An optical cable, 3 mm across with eight 0.25 mm fibres and aramid yarn in its jacket, has to be anchored in a split housing so that 90 N on the cable never reaches the fibres and a twist can't turn them. The housing offers a cross slot, 8.8 wide and 6.5 high, which narrows from 1.5 at mid-height to 1.2 at top and bottom; a round passage of 3.95 leads out of it, and 2.4 behind the anchor's front face a soft boot begins. Yarn and jacket will be squeezed on from outside by a metal ring, 9 mm long, inside that boot. The fibres must be potted here with a needle from the front. Plan for 200,000 a year.

Twist calls for a flange that isn't round, and hexagon bar brings one for nothing. So the base is turned from C360 brass bar, 6 mm across flats. The flange is 1.15 thick, to enter the narrow ends of the slot, and its corners meet the slot's floor before it can turn far.

Behind a 3.75 neck comes a barrel of 3.04, with two grooves 0.9 wide into which the ring presses the yarn. A spigot of 2 mm runs on inside the jacket and supports it under the ring. The bore is 1.3, enough for a stack of four by two fibres, 1.12 across its diagonal. A 2.2 mm mouth at the front admits the needle. The weakest section is where the barrel starts over that mouth: 90/3.7 = 24 MPa. Chamfered edges protect the fibres.

The part in CadQuery (millimetres):

```python
"""Crimp base."""

import math
import cadquery as cq

LENGTH = 71
WALL = 1
SLOT_L = 1.5
COLLAR_X = LENGTH - WALL - SLOT_L / 2
FLANGE_X = COLLAR_X - WALL - SLOT_L
COLLAR_T = 1.3
FLANGE_AF, FLANGE_T = 6, 1.15  # a hexagon, so that a twisted cable can't turn the fibres
NECK_D, BARREL_D, BARREL_L, BARREL_CHAMFER = 3.75, 3.04, 5.5, 0.2
SPIGOT_D, SPIGOT_L, SPIGOT_CHAMFER = 2, 3.5, 0.1  # the barrel runs on inside the jacket
BORE_D, MOUTH_D, MOUTH_L, DRILL_POINT = 1.3, 2.2, 2.4, 118  # the fibres are potted in the bore, and free in its mouth
YARN_GROOVES, YARN_GROOVE_W, PINCH_BORE = (1.4, 3.3), 0.9, 2.6
BASE_X, RING_X = FLANGE_X - FLANGE_T / 2, COLLAR_X - COLLAR_T / 2
NECK_END = RING_X - BASE_X
BASE_L = NECK_END + BARREL_L + SPIGOT_L

point_z = MOUTH_L + MOUTH_D / 2 / math.tan(math.radians(DRILL_POINT / 2))

neck = cq.Workplane("XY").circle(NECK_D / 2).extrude(NECK_END)
barrel = cq.Workplane("XY").circle(BARREL_D / 2).extrude(BASE_L - SPIGOT_L).faces(">Z").chamfer(BARREL_CHAMFER)
spigot = cq.Workplane("XY").circle(SPIGOT_D / 2).extrude(BASE_L).faces(">Z").chamfer(SPIGOT_CHAMFER)

grooves = (
    cq.Workplane("XZ")
    .pushPoints([(PINCH_BORE / 2, NECK_END + z) for z in YARN_GROOVES])
    .rect(BARREL_D, YARN_GROOVE_W, centered=False)
    .revolve(360, (0, 0, 0), (0, 1, 0))
)
mouth = (
    cq.Workplane("XZ")
    .polyline([(0, 0), (MOUTH_D / 2, 0), (MOUTH_D / 2, MOUTH_L), (0, point_z)])
    .close()
    .revolve(360, (0, 0, 0), (0, 1, 0))
)
bore = cq.Workplane("XY").circle(BORE_D / 2).extrude(BASE_L)

base = (
    cq.Workplane("XY")
    .polygon(6, FLANGE_AF / math.cos(math.pi / 6))
    .extrude(FLANGE_T)
    .union(neck)
    .union(barrel)
    .union(spigot)
    .cut(grooves)
    .cut(mouth)
    .cut(bore)
)
base = base.faces("<Z").edges("%CIRCLE").chamfer(BARREL_CHAMFER)
base = base.faces(">Z").edges(cq.selectors.RadiusNthSelector(0)).chamfer(SPIGOT_CHAMFER)

result = base
```
